- Keeps dust out of a transceiver's fibre port in shipping and storage; pulled out by hand and put back many times.
- Measured in mm from the port's floor, outward, about the port's axis.
- Port: 8.7 × 5.1, 6.1 deep, with a key slot 3.1 wide and 0.85 deep along its lower side.
- Fibre ferrule in the floor: 6.4 × 2.5, polished; two steel pins stand out 2.6. Nothing may touch either.
- Latch barbs at both sides: 8.5 apart, from 8.4 to 10.1 out; they spring aside for a cord's plug, but must not be left spread.
- Opening round the barbs: 12.7 × 7.9.
- Must stay in by itself when shaken, and come out with two fingers.
- 200,000 a year.

Friction has to hold the plug without scratching the port, so it is moulded in a soft elastomer, TPE. The nose is 8.9 × 5.3 mm, 0.1 larger than the port on each side, and carries a key that is oversize by the same amount. The key also lets it in only one way up.

A hollow of 6.8 × 2.9 mm clears the ferrule by 0.2 on each side. At 8 mm deep it leaves more than 5 mm beyond the pins. The rim round it is 0.05 longer than the port and so presses on the floor, sealing the fibre ends.

Between the barbs the neck narrows to 8.4 mm, which leaves them at rest. On its way in and out the nose, 8.9 wide in their gap of 8.5, pushes each aside by up to 0.2 for a moment, as a cord's plug does. A flange of 11.4 × 5.8 mm stops against their tips. The grip outside is 6.5 mm wide and 5.5 long, with a small lip for the fingertip. The mould parts on the port's axis, and a slide forms the hollow.

CAD program (FreeCAD, mm):

```python
"""Dust plug. About the port's axis; the port's floor is at x = -7.4, outward is toward -x, and the key is below, toward -z. Its nose and key are a little larger than the port, and its rim seals on the port's floor."""

import math

import FreeCAD as App
import Part
from FreeCAD import Vector

FERRULE_X = -7.5
CATCH = 8.3
PORT_W = 8.7
PORT_H = 5.1
KEY_W = 3.1
KEY_H = 0.85
STUB = (6.4, 2.5)
PORT_END = FERRULE_X + 0.1
BARB_Y = 4.25
BARB_L = 1.7
GRIP_X, GRIP_W, GRIP_Z, GRIP_LIP = -23.7, 6.5, (-2.6, 0.7), (1.6, 0.2)


def rounded_rect(x, width, height, radius, z=0):
    """A wire across the axis at x, a rectangle with rounded corners, its middle at height z."""
    corners = []
    for i, (side, up) in enumerate([(1, 1), (-1, 1), (-1, -1), (1, -1)]):
        centre = Vector(x, side * (width / 2 - radius), z + up * (height / 2 - radius))
        angles = [math.radians(90 * i + a) for a in (0, 45, 90)]
        corners.append([centre + Vector(0, radius * math.cos(a), radius * math.sin(a)) for a in angles])
    edges = []
    for i, corner in enumerate(corners):
        edges.append(Part.Arc(*corner).toShape())
        edges.append(Part.LineSegment(corner[2], corners[(i + 1) % 4][0]).toShape())
    return Part.Wire(edges)


def rounded_bar(x, width, height, radius, z=0):
    """A bar from x[0] to x[1] with rounded long edges, its middle at height z."""
    profile = Part.Face(rounded_rect(x[0], width, height, radius, z))
    return profile.extrude(Vector(x[1] - x[0], 0, 0))


catch_x, (lip_l, lip_h) = FERRULE_X - CATCH, GRIP_LIP
stop_x, tip_x = catch_x - BARB_L, PORT_END + 0.05

# nose, neck between the barbs and stop flange
nose = rounded_bar((catch_x, tip_x), PORT_W + 0.2, PORT_H + 0.2, 0.6)
neck = rounded_bar((stop_x, catch_x), 2 * BARB_Y - 0.1, PORT_H + 0.2, 0.6)
flange = rounded_bar((stop_x - 0.7, stop_x), 11.4, 5.8, 0.6)

# key
key_depth = PORT_H / 2 + KEY_H + 0.1
key = rounded_bar((catch_x, tip_x), KEY_W + 0.2, key_depth, 0.4, z=-key_depth / 2)

body = nose.multiFuse([neck, flange, key]).removeSplitter()
tip = max(body.Faces, key=lambda f: f.CenterOfMass.x)
body = body.makeChamfer(0.3, tip.Edges)

# hollow over the fibre ends and guide pins
hollow_w, hollow_h = STUB[0] + 0.4, STUB[1] + 0.4
inset = 8 * math.tan(math.radians(1))
hollow = Part.makeLoft(
    [
        rounded_rect(tip_x, hollow_w, hollow_h, 0.3),
        rounded_rect(tip_x - 8, hollow_w - 2 * inset, hollow_h - 2 * inset, 0.3 - inset),
    ],
    True,  # solid
    True,  # ruled
)

# grip with a lip
outline = [
    (stop_x - 0.5, GRIP_Z[0]),
    (stop_x - 0.5, GRIP_Z[1]),
    (GRIP_X + lip_l, GRIP_Z[1]),
    (GRIP_X + lip_l, GRIP_Z[1] + lip_h),
    (GRIP_X, GRIP_Z[1] + lip_h),
    (GRIP_X, GRIP_Z[0]),
]
points = [Vector(x, -GRIP_W / 2, z) for x, z in outline]
grip = Part.Face(Part.makePolygon(points + points[:1])).extrude(Vector(0, GRIP_W, 0))
end_edges = [
    e for e in grip.Edges
    if e.BoundBox.XMax < GRIP_X + 0.01 and e.BoundBox.ZLength < 0.01
]
grip = grip.makeFillet(0.3, end_edges)

result = body.cut(hollow).fuse(grip).removeSplitter()
Part.show(result)
```
